- Carries two water tanks in a cleaning robot: 900 N of water and about 120 N of tanks.
- Datum: underside z = 0, x from the centre to the robot's left, y to the rear.
- Rests on six pillars: M8 threads at (±20, -266) and (±200, 249.5), and two tops that only prop it at (±222, -1).
- Tank feet: 454 mm wide, y = -250 to 276. They may not slide sideways.
- Left tank walls carry drain elbows with 28 mm flanges at y = -42 and 108, z = 32.
- Below: a battery top at z = -7, y = 15 to 192, and electronics ahead of it that no drip may reach.
- Passing through: two 32 mm suction pipes at (±55, 252), cable bundles at (±150, -268) and (±148, 312), in push-in grommets for 25 mm holes.
- On top: a valve with M4 screws at (±33, 322), and the 10 mm foot plates of the cage round the tanks, held by the same four M8 screws as the shelf.
- Welded on: a rail for the covers on each long side, near y = 125, and four brackets for the rear cover with feet of 26 x 30 mm, on top at (±175, 335) and underneath at (±130, 355).
- Damp. One per robot, 1,000 a year.

The limit is sag: only 7 mm separate the shelf from the battery. I use 5 mm S235, laser cut, bent, and powder coated against damp once rails and brackets are welded on. Over the battery, the rear tank puts about 2.1 N on each millimetre of length. A strip spanning 444 mm then bends by about 1 mm.

Both long sides are folded up by 32 mm. The flanges stiffen the edges between the pillars and stand 458 mm apart inside, so the tanks have 2 mm of play on each side. The left one has two notches, 36 mm wide and 16 mm deep, for the drain elbows.

There is no opening above the electronics. Cables pass in 25 mm holes near front and rear, and the suction pipes in 44 mm holes behind the battery. Front and rear edges have no flange, so drips run off there. Four 9 mm holes take the M8 screws, and the valve's holes are tapped.

The model, in CadQuery:

```python
"""Shelf. Carries the tanks. It has no opening over the electrics, and drips run off its ends. Heights count from the floor: its underside is z = 408."""

import math
import cadquery as cq

TOP_SLOPE, TOP_HEIGHT = 8, 982  # frame of the suction pipes (risers), which lean by 8 degrees
SHELF_Z, SHELF_T = 408, 5
FRONT_POST = (100, -266)
REAR_POST = (120, 249.5)
RISER_AT = (55, 170)
DRAIN_SCREW = (33, 322)
HAND_DRAIN_Y = (-42, 108)
HAND_DRAIN_Z = 440
HAND_DRAIN_FLANGE = 28
FOOT_REACH = 80
FRONT_PILLAR = (FRONT_POST[0] - FOOT_REACH, FRONT_POST[1])
REAR_PILLAR = (REAR_POST[0] + FOOT_REACH, REAR_POST[1])
SHELF_HALF = 229
MAST_HOLE, MAST_D = (150, -268), 25  # through the shelf
REAR_HOLE = (148, 312)
SIDES = (1, -1)


def both(points):
    """The points and their mirror images across x = 0."""
    return [(s * x, y) for x, y in points for s in SIDES]


def symmetric(points):
    """A closed outline from its right half."""
    return [*points, *((-x, y) for x, y in reversed(points))]


def riser_spot(side, z):
    """Where a riser's axis passes the height z."""
    slope = math.radians(TOP_SLOPE)
    y = RISER_AT[1] * math.cos(slope)
    height = TOP_HEIGHT + RISER_AT[1] * math.sin(slope)
    return side * RISER_AT[0], y + (height - z) * math.tan(slope)


outline = symmetric([(165, -286), (SHELF_HALF - 12, -250), (SHELF_HALF - 12, 300), (188, 352), (143, 370)])
holes = [
    (9, both([FRONT_PILLAR, REAR_PILLAR])), (4, both([DRAIN_SCREW])), (44, [riser_spot(s, SHELF_Z) for s in SIDES]),
    (MAST_D, both([MAST_HOLE, REAR_HOLE])),
]
base = cq.Workplane("XY", origin=(0, 0, SHELF_Z))
shelf = (
    base.polyline(outline).close().extrude(SHELF_T)
    .edges("|Z").filter(lambda e: e.Center().y < 310).fillet(10)
)
for d, points in holes:
    shelf = shelf.cut(base.pushPoints(points).circle(d / 2).extrude(SHELF_T))

# bent-up side, with an inside radius of 5
outer, inner, end = -SHELF_HALF - SHELF_T, -SHELF_HALF, 1 - SHELF_HALF + 12
bend = 5
flange = (
    cq.Workplane("XZ").workplane(offset=215)
    .moveTo(outer, SHELF_Z + 32)
    .lineTo(outer, SHELF_Z + SHELF_T + bend)
    .tangentArcPoint((inner + bend, SHELF_Z), relative=False)
    .lineTo(end, SHELF_Z)
    .lineTo(end, SHELF_Z + SHELF_T)
    .lineTo(inner + bend, SHELF_Z + SHELF_T)
    .tangentArcPoint((inner, SHELF_Z + SHELF_T + bend), relative=False)
    .lineTo(inner, SHELF_Z + 32)
    .close()
    .extrude(-440)
)
shelf = shelf.union(flange).union(flange.mirror("YZ"))

# for the tanks' drain elbows
windows = (
    cq.Workplane("YZ")
    .pushPoints([(y, HAND_DRAIN_Z) for y in HAND_DRAIN_Y])
    .rect(HAND_DRAIN_FLANGE + 8, HAND_DRAIN_FLANGE + 4)
    .extrude(SHELF_HALF + SHELF_T)
    .edges("|X").fillet(6)
)

result = shelf.cut(windows)
```
